Four of these stand on the cast arm of a fast robot and hold a 4 mm panel with its connectors above the motors. Taking the casting's rim as zero, the panel's underside is at 208 mm. Each position has an M6 thread 12 mm deep in the rim and, in line above it, a 5.5 mm hole in the panel for an M5 thread that reaches 8 mm below it. The panel keeps the tops upright, and hard acceleration pushes each top sideways with 25 N. Weight on the arm should stay low, and access for a spanner is from the side. At four per robot, 1,200 are needed a year.

Hexagon bar, 12 mm across flats, gives the spanner its grip over the whole length, so only the ends need work. The bar is sawn, an M6 stud 10 mm long is turned on one end, and an M5 hole with 12 mm of thread is made in the other. The 208 mm body sets the panel's height.

With the top kept upright, the bending moment at each end is 25 × 208 / 2 = 2,600 N mm. The hexagon sees only about 14 MPa and moves 0.2 mm.

The weak point is the stud's relief, 4.6 mm across and 2 mm long, which lets the shoulder seat squarely. Without any help from the shoulder it would see 2,600 / 9.6 = 270 MPa. That is about the yield of 6061-T6, so I take 7075-T6, at roughly 500 MPa. It stays as light as any aluminium.

Yield covers a single push, though. The robot reverses this load millions of times, and 7075-T6 then bears only about 160 MPa, and less at the relief's sharp corners. The stud would crack in time if it bent alone, so the shoulder must stay shut. Its face round the M6 hole has 96 mm² and a section modulus of about 170 mm³, and needs a pull of 2,600 × 96 / 170 = 1,470 N. Each post is therefore tightened to 4 N m, which gives about 4,000 / (0.22 × 6) = 3,000 N. That is a steady 180 MPa in the relief, and the bending passes through the shoulder.

CAD program (FreeCAD, mm):

```python
"""Post."""

import math
import FreeCAD as App
import Part
from FreeCAD import Vector

PITCH = 0.8  # ISO 261, coarse M5
DRILL_POINT = 140
RUN_OUT = 3  # the pitches that a blind hole is drilled past its thread


def lean(height, angle):
    return height * math.tan(math.radians(angle))


FRAME_Z1 = 401
POST_AF, POST_STUD, POST_RELIEF = 12, 10, (4.6, 2)
POST_TAPS_D = 6
SERVICE_Z = 609
POST_TAP_D, POST_TAP_DEPTH = 5, 12


def hexagon(flats, z0, z1):
    radius = flats / 2 / math.cos(math.radians(30))
    points = [Vector(radius * math.cos(math.radians(a)), radius * math.sin(math.radians(a)), z0) for a in range(0, 360, 60)]
    return Part.Face(Part.makePolygon(points + points[:1])).extrude(Vector(0, 0, z1 - z0))


def turned(profile):
    """Revolves points (r, z) about the Z axis."""
    points = [Vector(r, 0, z) for r, z in profile]
    return Part.Face(Part.makePolygon(points + points[:1])).revolve(Vector(0, 0, 0), Vector(0, 0, 1), 360)


def tapped(d, depth, z):
    """A blind tapped hole, down from z."""
    r, drill_r = d / 2, round(d - PITCH + 0.01, 1) / 2
    thread_end = z - depth
    drill_end = thread_end - RUN_OUT * PITCH
    tip = drill_end - lean(drill_r, 90 - DRILL_POINT / 2)
    return turned([(0, z), (r, z), (r, thread_end), (drill_r, thread_end), (drill_r, drill_end), (0, tip)])


r, root, width = POST_TAPS_D / 2, POST_RELIEF[0] / 2, POST_RELIEF[1]
height = SERVICE_Z - FRAME_Z1
post = hexagon(POST_AF, 0, height)
stud = turned([(0, 0), (root, 0), (root, -width), (r, -width), (r, r - root - POST_STUD), (root, -POST_STUD), (0, -POST_STUD)])

result = post.fuse(stud).cut(tapped(POST_TAP_D, POST_TAP_DEPTH, height)).removeSplitter()
Part.show(result)
```
